Round a dry battery pod under 6.13 MPa of sea pressure, the steel tube (660 mm outside, 14 mm wall) must be kept from buckling between points 468 mm apart. Foam sleeves, 750 mm outside and 444 mm long, fill the spaces between these points, and two fender rails run along the pod over the sleeves, one 5° above the horizontal and one 60° below it on the outboard side, each with M8 clearance holes at four of the six points on a pod where this part sits. Twelve of these stiffeners are needed a year, in salt water.

A flat ring welded round the tube does both jobs, as a stiffener and as firm ground for the fender rails. It is cut from 16 mm S355 plate, the tube's own steel, so it welds without trouble.

The bore is 666 mm, which lets the ring slide on to a tube that measures up to 664 mm at its widest. A tube this wide can be some millimetres off in diameter and roundness, so a bore just 0.1 mm a side over its nominal size wouldn't go on. Before the plate is cut, the tube is measured along its length and the largest diameter found is entered as TUBE_MAX, from which the program makes the bore 2 mm wider; the legs of the fillet welds grow by the gap that they bridge. The outside is 750 mm, flush with the sleeves, so the rails lie on steel and don't crush foam. At 16 mm thick it leaves 4 mm free at each end of a sleeve. That is too little for the welds: on steel this thick their legs are about 6 mm, and 7 mm or more with the gap. So the inner edge at each end of the sleeves must be chamfered 10 mm at 45°, which makes room for legs of up to 13 mm. The model below draws only the ring, so it doesn't yet have the sleeves or these chamfers.

Against buckling the ring needs about 6.13 × 468 × 646³ / (24 × 207,000) = 156,000 mm⁴. Together with 100 mm of the tube's wall it has over 500,000. Two M8 threads, 18 mm deep, are tapped into the rim at 5° and -60°. All twelve rings are alike, so four of them don't use these threads. The 42 mm depth of the ring keeps them well away from the pressure wall.

CAD program (build123d, mm):

```python
"""Pod rib."""

import math
from build123d import *

BORE_PLAY = 2  # over the tube's largest diameter, so that the ring slides on
PITCH = {3: 0.5, 4: 0.7, 5: 0.8, 6: 1, 8: 1.25, 10: 1.5, 12: 1.75, 16: 2, 20: 2.5, 24: 3}
POD_R = 375
TUBE_MAX = 664  # the tube's largest diameter: nominal 660 and 4 for its errors; enter the measured one before the plate is cut
RIB_T = 16
STRIP_ANGLES = [5, -60]


def polar(radius, angle, about=(0, 0)):
    return about[0] + radius * math.cos(math.radians(angle)), about[1] + radius * math.sin(math.radians(angle))


def ring(od, bore, holes=(), hole=0):
    with BuildSketch() as sketch:
        Circle(od / 2)
        if bore:
            Circle(bore / 2, mode=Mode.SUBTRACT)
        if holes:
            with Locations(*holes):
                Circle(hole / 2, mode=Mode.SUBTRACT)
    return sketch.sketch


def tap(at, outward, d, depth):
    """A blind thread, drilled three pitches deeper."""
    with Locations(Plane(at, z_dir=outward)):
        CounterBoreHole((d - PITCH[d]) / 2, d / 2, depth, depth + 3 * PITCH[d])


with BuildPart() as rib:
    extrude(ring(2 * POD_R, TUBE_MAX + BORE_PLAY), RIB_T)
    for angle in STRIP_ANGLES:
        tap((*polar(POD_R, angle), RIB_T / 2), (*polar(1, angle), 0), 8, 18)

result = rib.part
```
